- Back wall of a sunk switch recess at the rear of an indoor cart. People slap a stop button on it.
- Datum: cart's centreline and the floor.
- The recess is lined by a welded strip of 1.5 mm steel sheet, 226 mm wide inside, with its lower inside face at 159 mm and inside corners of R8. The panel closes the strip's inner end.
- A lid lies over the recess wall with its underside at 195.5 mm.
- Four fittings with M22 threads and 26 mm nuts sit at 179 mm height. Seen from the cart's middle looking back, they are 65 mm to the right of the centreline (stop), on it, and 49 and 86 mm to the left.
- Visible and painted. 300 a year.

The panel is a flat plate with four holes, so it is laser-cut from 1.5 mm DC01, the same gauge as the strip it is welded to.

It is 229 mm wide and starts at 157.5 mm, which covers the edge of the lining strip and ends flush with its outside. The lower corners are R9.5 for the same reason. The weld then runs round the back, out of sight. The top edge stops at 195.5 mm, so the lid comes down on it.

The holes are 22.3 mm for the M22 threads. They leave 5.3 mm of sheet above them. The closest two are 37 mm apart, enough for 26 mm nuts, which are 30 mm over their corners. The lining supports the sheet along the bottom and both ends when the stop button is hit.

The model, in CadQuery:

```python
"""Rear panel."""

import cadquery as cq

SKIN = 1.5
LID_TOP = 197
LID_Z = LID_TOP - SKIN
RECESS_W = 226
RECESS_Z = 159
RECESS_R = 8
SWITCH_Z, SWITCH_HOLE = 179, 22.3
REAR_SWITCHES = (-65, 0, 49, 86)

panel = (
    cq.Workplane("XY", origin=(0, 0, RECESS_Z - SKIN))
    .box(SKIN, RECESS_W + 2 * SKIN, LID_Z - RECESS_Z + SKIN, centered=(False, True, False))
    .edges("|X")
    .edges("<Z")
    .fillet(RECESS_R + SKIN)
    .faces(">X")
    .workplane(origin=(0, 0, 0))
    .pushPoints([(y, SWITCH_Z) for y in REAR_SWITCHES])
    .hole(SWITCH_HOLE)
)

result = panel
```
